The hollow steel column of a gait trainer is open in front, so that technicians can reach the winch and the electronics inside. The lower half of this opening needs a removable cover that keeps fingers out.

- Heights are from the floor, widths from the column's centre line.
- The opening is 169 mm wide to each side, with flat steel lips beyond it.
- The lips have M5 threads at 181 mm to each side, at heights of 215, 600 and 975 mm.
- A floor cover ends at 162 mm, and the next panel begins at 1,017 mm.
- The winch comes within 8 mm of the opening's front.
- A hand may push with 50 N.
- Room temperature varies by up to 30 °C between transport and use.

One per machine, 100 a year.

This is a light guard, not a structure, so I cut it by laser from 6 mm acrylic. It comes off the machine with finished edges and needs no paint.

A 50 N push on a strip as high as the opening is wide bends it by about 2 mm, less than the 8 mm to the winch. The top and bottom edges have no lip behind them, though, and they set the thickness. In 4 mm acrylic, the same push at the middle of either would bend it in by about 18 mm, and open the gap there to about 15 mm, enough for a finger. At 6 mm the edges bend by less than 6 mm, and the gaps stay too narrow for a finger. The screws are M5x12, which leaves 6 mm of thread for the lips.

The next panel's bottom edge has no lip behind it either, and at 4 mm a push there would open the same gap from above. I therefore ask its designer for 6 mm acrylic and M5x12 screws too. The lower panel is 384 mm wide, which laps the lips by 23 mm on each side, and 845 mm high. It leaves 4 mm to the floor cover and 6 mm to the next panel.

Acrylic grows much more than steel. Between the outer screws, 760 mm apart, 30 °C makes a difference of about 1.3 mm, or 0.7 mm at each end. The six holes are therefore 7 mm for M5 screws, with 1 mm of play all round. Their centres lie 11 mm from the edge, and the corners are rounded by 4 mm.

The part in build123d (millimetres):

```python
"""Lower panel."""

from math import acos, sin, tan
from build123d import *

def grid(us, vs):
    return [(u, v) for u in us for v in vs]


NECK_Z = 2125
PANEL_HALF = 192
PANEL_T = 6  # at 4, a push on the top or bottom edge would let fingers in
PANEL_SCREW_Y = 181
PANELS = {"Lower panel": ((166, 1011), (215, 600, 975)), "Upper panel": ((1017, NECK_Z - 3), (1055, 1580, 2085))}  # heights, screws


def outline(*corners):
    """A sketch through corners (u, v) or (u, v, radius)."""
    points, runs = [Vector(c[0], c[1]) for c in corners], []
    for k, corner in enumerate(corners):
        here = points[k]
        if len(corner) < 3 or not corner[2]:
            runs.append([here])
            continue
        back, on = (points[k - 1] - here).normalized(), (points[(k + 1) % len(points)] - here).normalized()
        half = acos(back.dot(on)) / 2
        leg = corner[2] / tan(half)
        runs.append([here + back * leg, here + (back + on).normalized() * corner[2] * (1 / sin(half) - 1), here + on * leg])
    edges = []
    for run, following in zip(runs, runs[1:] + runs[:1]):
        if len(run) == 3:
            edges.append(Edge.make_three_point_arc(*run))
        if (run[-1] - following[0]).length > 1e-5:
            edges.append(Edge.make_line(run[-1], following[0]))
    return Face(Wire(edges))


def rect(u0, u1, v0, v1, r=0):
    return outline((u0, v0, r), (u1, v0, r), (u1, v1, r), (u0, v1, r))


def disc(d, centre=(0, 0)):
    return Face(Wire.make_circle(d / 2, Plane((*centre, 0))))


def laid(axis, sketch, level):
    """The sketch across an axis: u and v are the two other axes in the order x, y, z."""
    return {"x": Plane.YZ.offset(level), "y": Plane.XZ.offset(-level), "z": Plane.XY.offset(level)}[axis].location * sketch


def pad(axis, sketch, start, end, mode=Mode.ADD):
    sketches = sketch if isinstance(sketch, list) else [sketch]
    extrude([laid(axis, s, start) for s in sketches], end - start, dir=[float(axis == a) for a in "xyz"], mode=mode)


def pocket(axis, sketch, start, end):
    pad(axis, sketch, start, end, Mode.SUBTRACT)


def holes(axis, spots, d, start, end):
    pocket(axis, [disc(d, spot) for spot in spots], start, end)


name = "Lower panel"

with BuildPart() as piece:
    pad("x", rect(-PANEL_HALF, PANEL_HALF, *PANELS[name][0], 4), 0, PANEL_T)
    holes("x", grid((-PANEL_SCREW_Y, PANEL_SCREW_Y), PANELS[name][1]), 7, 0, PANEL_T)

result = piece.part
```
